Close the left side of a low vehicle between floor plate (top z = 38) and body (underside z = 130). Axes: x right, y rearwards, z from the ground. It meets the right-hand wall at (0, -445) and (0, 475).

Clear inside:
- castor openings in the floor plate, radius 93, about (-150, -347) and (-246, 337)
- wheel guard, to x = -349
- wheel opening in the floor plate, to x = -361 between y = ±83
- a motor drawn back to y = 450, within x = ±40

Outside, bumper switches start at y = ±450, x = -225 to -185, and at x = -336, y = ±395 to ±435.

It carries two 0.6 kg safety scanners, facing 45° outwards at (-300, -410) and (-307, 413), each on two M5 screws 68 apart at z = 112. The front one must see back along the side. A driver must reach M8 wheel screws from outside at y = 0, z = 55. Switch leads in 12 mm grommets pass at x = -80 in front and x = -140 behind, z = 80. 150 a year.

This is one strip of 2 mm S235, 92 high, laser-cut with all its openings and folded seven times. Straight folds need no tool of their own.

The line follows its neighbours. Two 45° faces give the scanners their aim. Between them the side runs at x = -365, then tapers in from y = -170 to x = -335 at y = -375, which opens the front scanner's view along the vehicle. At the ends the wall stands at y = ±445, between castors and switches. Near the middle of the rear it steps out to 475, so the motor can be drawn off.

Each scanner has two 6.4 mm holes for M5 clinch nuts, since 2 mm sheet holds no useful thread. An 80 x 30 window at z = 60 takes the driver; the wheel is turned to bring each screw to it. Two 12 mm holes take the grommets. The strip is welded to the floor plate.

The model, in FreeCAD:

```python
"""Left plinth wall."""

import math

import FreeCAD as App
import Part
from FreeCAD import Vector

WIDTH = 780
HALF_W = WIDTH / 2
SKIN = 2
FLOOR_Z = 30
SHELL_Z = 130
PLINTH_X, PLINTH_Y = 365, 445  # the lower recess's wall; it tapers forwards, so that the low scanners see along the sides
MOTOR_BAY = [(80, PLINTH_Y), (50, 475), (0, 475)]  # room to draw the lift motor off its gearbox
PLINTH = [(0, -PLINTH_Y), (265, -PLINTH_Y), (335, -375), (PLINTH_X, -170), (PLINTH_X, 355), (275, PLINTH_Y), *MOTOR_BAY]  # its right half
GROMMET_X = {1: 140, -1: 80}
GROMMET_Z = 80
WHEEL_WINDOW, WHEEL_WINDOW_Z = (80, 30), 60  # behind the bumper: a driver reaches each wheel screw as the wheel is turned
FRONT_SCANNER_AT = (300, -410)  # where a guard stands on the plinth
REAR_SCANNER_AT = (-307, 413)
LOW_GUARD_HOLE = (34, 112)
PLATE = 8
FLOOR_TOP = FLOOR_Z + PLATE
CLINCH_HOLE = 6.4  # for a clinch nut M5


def beside(points, gap):
    """The line that runs a gap to the left of a line of corners."""
    ways = [(b - a).normalize() for a, b in zip(points, points[1:])]
    lefts = [Vector(-w.y, w.x, 0) for w in ways]
    pairs = zip([lefts[0], *lefts], [*lefts, lefts[-1]])
    return [p + (a + b) * (gap / (1 + a.dot(b))) for p, (a, b) in zip(points, pairs)]


def rounded(corners, radii):
    """Face with a radius at each corner; 0 leaves it sharp."""
    bends = []
    for before, p, after, r in zip([corners[-1], *corners], corners, [*corners[1:], corners[0]], radii):
        u, v = (before - p).normalize(), (after - p).normalize()
        if r:
            half = u.getAngle(v) / 2
            reach = r / math.tan(half)
            middle = p + (u + v).normalize() * (r / math.sin(half) - r)
            bends.append((p + u * reach, middle, p + v * reach, r))
        else:
            bends.append((p, p, p, r))
    edges = []
    last = bends[-1][2]
    for start, middle, end, r in bends:
        edges.append(Part.LineSegment(last, start).toShape())
        if r:
            edges.append(Part.Arc(start, middle, end).toShape())
        last = end
    return Part.Face(Part.Wire(edges))


def folded(points, t, radius):
    """Section of a folded sheet that lies to the left of a line of corners, with its inside bend radius."""
    other = beside(points, t)
    radii, other_radii = [0], [0]
    for a, b, c in zip(points, points[1:], points[2:]):
        turns_left = (b.x - a.x) * (c.y - b.y) > (b.y - a.y) * (c.x - b.x)
        radii.append(radius + t * turns_left)
        other_radii.append(radius + t * (not turns_left))
    radii.append(0)
    other_radii.append(0)
    return rounded(points + other[::-1], radii + other_radii[::-1])


def upright(x, y, angle):
    """Placement on the floor plan, turned about z."""
    return App.Placement(Vector(x, y, 0), App.Rotation(Vector(0, 0, 1), angle))


SIDES = (1, -1)
LOW_GUARDS = [*[upright(s * FRONT_SCANNER_AT[0], FRONT_SCANNER_AT[1], s * 45) for s in SIDES], upright(*REAR_SCANNER_AT, -135)]  # -y away from the plinth
LOW_GUARD_HOLES = [(s * LOW_GUARD_HOLE[0], LOW_GUARD_HOLE[1]) for s in SIDES]
GROMMETS = [(s * x, way * (PLINTH_Y - SKIN / 2)) for way, x in GROMMET_X.items() for s in SIDES]


def guard_holes(guard):
    return [
        Part.makeCylinder(CLINCH_HOLE / 2, SKIN + 2, Vector(x, -1, z), Vector(0, 1, 0)).transformed(guard.toMatrix())
        for x, z in LOW_GUARD_HOLES
    ]


def make_plinth_wall():
    """Right half of the lower recess's wall; z as in the vehicle."""
    points = [Vector(x, y, FLOOR_TOP) for x, y in PLINTH]
    wall = folded(points, SKIN, SKIN).extrude(Vector(0, 0, SHELL_Z - FLOOR_TOP))
    grommets = [Part.makeCylinder(6, 2 * SKIN, Vector(x, y - SKIN, GROMMET_Z), Vector(0, 1, 0)) for x, y in GROMMETS[::2]]
    y, z = WHEEL_WINDOW[0] / 2, WHEEL_WINDOW[1] / 2
    corners = [Vector(0, a, WHEEL_WINDOW_Z + b) for a, b in ((-y, -z), (y, -z), (y, z), (-y, z))]
    window = rounded(corners, [6] * 4).extrude(Vector(HALF_W, 0, 0))
    return wall.cut([*grommets, *guard_holes(LOW_GUARDS[0]), window])


wall = make_plinth_wall().mirror(Vector(0, 0, 0), Vector(1, 0, 0))
wall = wall.cut(guard_holes(LOW_GUARDS[2]))

result = wall
Part.show(result)
```
